- Stiffens a removable wall panel that carries air nozzles. Three ribs lie across the back of each panel.
- The panel is 1.5 mm steel over an opening 640 wide and 1180 high, with 375 Pa behind it.
- Datum: middle of the opening, on the panel's back. The ribs lie at heights -355, -45 and 265.
- Rows of nozzle fittings, 120 across, lie 155 above and below each rib.
- The rib must go in and out through the opening with the panel.
- It stands in filtered air, so no surface may rust or shed.
- 720 a year.

Without ribs, a strip of panel 310 high carries 0.116 N/mm and, as a simple beam over 640, would bow by about 14 mm. A folded angle 25 deep brings that to 0.3 mm, counting the angle alone (I = 3770 mm⁴).

A closed hat section would be stiffer, but the powder coat doesn't reach its inside, and that bare steel would stand in clean air. The open angle can be coated on every face that meets the air.

I fold it from 1.5 mm DC01. The foot is 15 wide, enough for a row of spot welds, and keeps well away from the nozzle fittings. The length is 600, which leaves 20 at each end to the edge of the opening. There are no holes and only one bend, so one pattern serves all three places.

The model, in build123d:

```python
"""Panel rib. An open angle, which the powder reaches all over, since it stands in filtered air.

The origin is on the panel's back, at the middle of the rib's length and at one of the brief's three heights.
x runs along the rib, y up and z away from the panel, so the foot lies below the origin.
"""

from build123d import *

PANEL = 1.5
RIB_FOOT = 15
PANEL_RIB_L = 600
PANEL_RIB_H = 25


def outline(corners):
    """A sketch through corners (x, y) or (x, y, radius), listed anticlockwise."""
    with BuildSketch(mode=Mode.PRIVATE) as shape:
        Polygon(*[corner[:2] for corner in corners], align=None)
        for x, y, radius in [corner for corner in corners if len(corner) == 3]:
            fillet(shape.vertices().sort_by_distance((x, y, 0))[0], radius)
    return shape.sketch


def folded(points, gauge, radii=None):
    """Section of folded sheet. The points run along one face, the metal lies to their left; inside radii of one gauge."""
    points = [Vector(*point) for point in points]
    normals = [(b - a).normalized().rotate(Axis.Z, 90) for a, b in zip(points, points[1:])]
    near, far = [], []
    for k, point in enumerate(points):
        before, after = normals[max(k - 1, 0)], normals[min(k, len(normals) - 1)]
        other = point + (before + after) * (gauge / (1 + before.dot(after)))
        near.append((point.X, point.Y))
        far.append((other.X, other.Y))
        if 0 < k < len(points) - 1:
            radius, left = radii[k - 1] if radii else gauge, before.cross(after).Z > 0
            near[-1] += (radius + gauge * left,)
            far[-1] += (radius + gauge * (not left),)
    return outline(near + far[::-1])


with BuildPart() as rib:
    extrude(Plane.YZ * folded([(-RIB_FOOT, 0), (0, 0), (0, PANEL_RIB_H)], PANEL), PANEL_RIB_L / 2, both=True)

result = rib.part
```
